- Lies between a metal ledge and a stack of two quartz discs, 166 mm across, in a heated wafer chuck. It keeps glass off metal.
- The ledge is the floor of a 168.4 mm recess round a 150 mm opening. A laser beam comes up through the opening.
- A round tongue of metal, radius 11 about x = 68, reaches into the opening. A vacuum hole rises through it at x = 65.
- There a rubber ring, 3.55 bore and 1.8 thick, seals between the tongue and the upper disc. The lower disc is the glass's heater, 1 mm thick, and has a 7.4 mm hole round the ring.
- The stack is clamped lightly from above.
- Up to 300 °C at the glass, 275 °C in the metal.
- 12 a year.

Quartz pressed on bare metal chips at the first high spot, so a soft layer has to stand the heat. Polyimide film is one of the few plastics that does. At 300 °C it ages, so I treat it as a service part; its life is to be tested.

It is laser cut from film laminated to 0.5 mm, which needs no tool for a dozen pieces. The thickness also sets the seal: with the 1 mm disc the gap is at most 1.5 mm, which squeezes the 1.8 mm ring by at least 0.3 mm, or a sixth. The film repeats the disc's 7.4 mm hole, so both together form the ring's groove.

The outside matches the quartz at 166 mm. The inner edge follows the opening and the tongue, set back 1.5 mm, for the metal's edge to shade the film from the beam. The film has 1.2 mm of play all round in its recess, so with a set-back of 0.5 mm it could slip 0.7 mm into the beam. With 1.5 mm a slip still leaves it at least 0.3 mm behind the metal's edge. A turn moves it too, by 1.2 mm per degree at the tongue, so the film is laid with its hole centred on the vacuum hole, by eye to within 1 mm.

CAD program (build123d, mm):

```python
"""Window bed. Keeps the quartz off the metal; its hole and the heater's are the gland of the vacuum feed's O-ring."""

from build123d import *

UP = (0, 0, 1)
DOWN = (0, 0, -1)
CHUCK_BORE = 150
QUARTZ_D = 166
QUARTZ_BED_T = 0.5
FEED_X = 65
TONGUE = (68, 11)
FEED_GLAND = 7.4
CUT = Mode.SUBTRACT


def bosses(d, points, length, way=UP, mode=Mode.ADD):
    with Locations(*[Plane(p, z_dir=way).location for p in points]):
        Cylinder(d / 2, length, align=(Align.CENTER, Align.CENTER, Align.MIN), mode=mode)


def holes(d, points, depth, way=DOWN):
    bosses(d, points, depth, way, CUT)


def disc(d, z, mode=Mode.ADD):
    bosses(d, [(0, 0, min(z))], max(z) - min(z), UP, mode)


def beam_opening(z, margin=0):
    """Cuts the laser's way, all but the tongue that brings the vacuum under the window."""
    with BuildSketch(Plane.XY.offset(z[0])) as way:
        Circle(CHUCK_BORE / 2 + margin)
        with Locations((TONGUE[0], 0)):
            Circle(TONGUE[1] - margin, mode=CUT)
        fillet(way.vertices().sort_by(Axis.X)[-2:], 4)
    extrude(way.sketch, z[1] - z[0], dir=UP, mode=CUT)


with BuildPart() as part:
    disc(QUARTZ_D, (0, QUARTZ_BED_T))
    beam_opening((0, QUARTZ_BED_T), 1.5)  # more than the film's 1.2 mm of play in its recess
    holes(FEED_GLAND, [(FEED_X, 0, 0)], QUARTZ_BED_T, UP)

result = part.part
```
